This plate closes the second side of a folding knife's frame, 50,000 a year, and carries half the blade's loads: about 0.7 kN at the pivot and 250 N at the stop pin. With x from the pivot toward the butt and y from the centre line to the open side, the handle spans x = −10.9 to 103.1 mm and is 23 mm wide at the nose.

The 4.98 mm pivot at (0, 1) has a flat 2.1 mm from its axis, facing the butt, and mustn't turn. The pin's 1.98 mm end sits at (−2.25, −9.4). Cover screws, M2, come from outside at (14.8, −0.6) and (84, 0). Three M2 countersunk screws with 3.8 mm heads clamp the frame at (54, −6.9), (76, −5.4) and (98, 0), and a flat cover lies over their heads. A thumb must reach past this plate to the opposite plate's edge, at y = 11, between x = 13 and 21. Expect sweat and rain.

Everything here is a hole or an edge in a flat plate, so it is blanked from 1.5 mm stainless 420 in a progressive die, then reamed, tapped, countersunk and hardened. Bearing stress stays modest: 700 / (5 × 1.5) = 93 N/mm² at the pivot and 250 / (2 × 1.15) = 109 N/mm² at the pin, whose chamfered end bears over 1.15 mm.

The pivot hole is a 5 mm D with its flat 2.2 mm from the axis. That leaves 0.1 mm for assembly and still stops the pivot turning. The whole D is shaved to size in the die, since a reamer would cut its flat away.

The countersinks open to 4.4 mm, so the 3.8 mm heads sit flush under the cover and centre the plate. They are 1 mm deep and leave 0.5 mm of straight hole. The two cover screws get 3.75 threads in the sheet.

A scallop in the open side, down to y = 8.5, bares up to 2.8 mm of the opposite plate's edge for the thumb.

CAD program (OpenSCAD, mm):

```openscad
// Plain liner.

$fn = 96;
ARC_STEPS = 32;  // per rounded corner, enough for the 500 mm radius
eps = 0.01;

LINER_T = 1.5;
NOSE = [-16, 0, 16];
BUTT = [110, 0, 6];
FLANK = [[-6, 11.6, 2.5], [70, 9.8, 500], [97, 6.8, 16]];
PIVOT = [0, 1];
BORE = 5;
FLAT_AT = 2.1;
KEY_PLAY = 0.1;
HEEL_X = 3.2;
STOP_D = 2.5;
STOP_Y = -10.4;  // far out, since the tang's lock face must pass inside it
PIN_HOLE = 2;
STOP_SEAT = 0.3;
STOP_X = STOP_D / 2 - HEEL_X - STOP_SEAT;
STOP = PIVOT + [STOP_X, STOP_Y];
BOLSTER_SCREW = [14.8, -0.6];
FRAME_SCREWS = [[54, -6.9], [76, -5.4], [98, 0]];  // from liner to liner, under the covers, at 0.2 N m
SCALE_SCREW = [84, 0];  // holds the cover that lies over the frame screws
M2 = 2;
SUNK_H = 1.2;
SUNK_CLEAR = 2.4;
COUNTERSINK_D = M2 + 2 * SUNK_H;

// Half the liner's width along its straight part.
function flank(x) =
    let (a = FLANK[0], b = FLANK[1])
    a.y + (b.y - a.y) * (x - a.x) / (b.x - a.x);

SCALLOP = [[0, flank(0), 2.5], [2.5, 8.5, 3], [19, 8.5, 8], [23, flank(23), 3]];  // bares the opposite plate's edge to the thumb

// The liners' corners, with a cut in the open side.
function handle(cut = []) = [
    NOSE,
    FLANK[0],
    each cut,
    FLANK[1],
    FLANK[2],
    BUTT,
    for (i = [2:-1:0]) [FLANK[i].x, -FLANK[i].y, FLANK[i].z]
];

function xy(p) = [p.x, p.y];
function unit(v) = v / norm(v);

// The arc that rounds one corner, as points.
function corner_arc(before, at, after, radius) =
    let (
        into = unit(at - before),
        out = unit(after - at),
        turn = atan2(cross(into, out), into * out),
        r = sign(turn) * radius,
        leg = radius * tan(abs(turn) / 2),
        centre = at - into * leg + r * [-into.y, into.x],
        heading = atan2(into.y, into.x)
    )
    [for (i = [0:ARC_STEPS])
        let (a = heading + turn * i / ARC_STEPS)
        centre + r * [sin(a), -cos(a)]];

// A closed outline from its corners, each rounded to its radius.
module outline(corners) {
    n = len(corners);
    polygon([
        for (i = [0:n - 1])
            each corner_arc(
                xy(corners[(i + n - 1) % n]),
                xy(corners[i]),
                xy(corners[(i + 1) % n]),
                corners[i].z
            )
    ]);
}

module d_hole() {
    flat = FLAT_AT + KEY_PLAY;
    translate(PIVOT)
        difference() {
            circle(d = BORE);
            translate([flat, -BORE / 2]) square(BORE);
        }
}

// A through hole with a 90 degree countersink at z = 0.
module countersunk_hole() {
    r = SUNK_CLEAR / 2;
    sink_r = COUNTERSINK_D / 2;
    rotate_extrude()
        polygon([
            [0, -eps],
            [sink_r + eps, -eps],
            [r, sink_r - r],
            [r, LINER_T + eps],
            [0, LINER_T + eps]
        ]);
}

module liner() {
    difference() {
        linear_extrude(LINER_T)
            difference() {
                outline(handle(SCALLOP));
                d_hole();
                translate(STOP) circle(d = PIN_HOLE);
                for (p = [BOLSTER_SCREW, SCALE_SCREW])
                    translate(p) circle(d = M2);
            }

        // countersunk from the outside, which is z = 0
        for (p = FRAME_SCREWS)
            translate([p.x, p.y, 0]) countersunk_hole();
    }
}

liner();
```
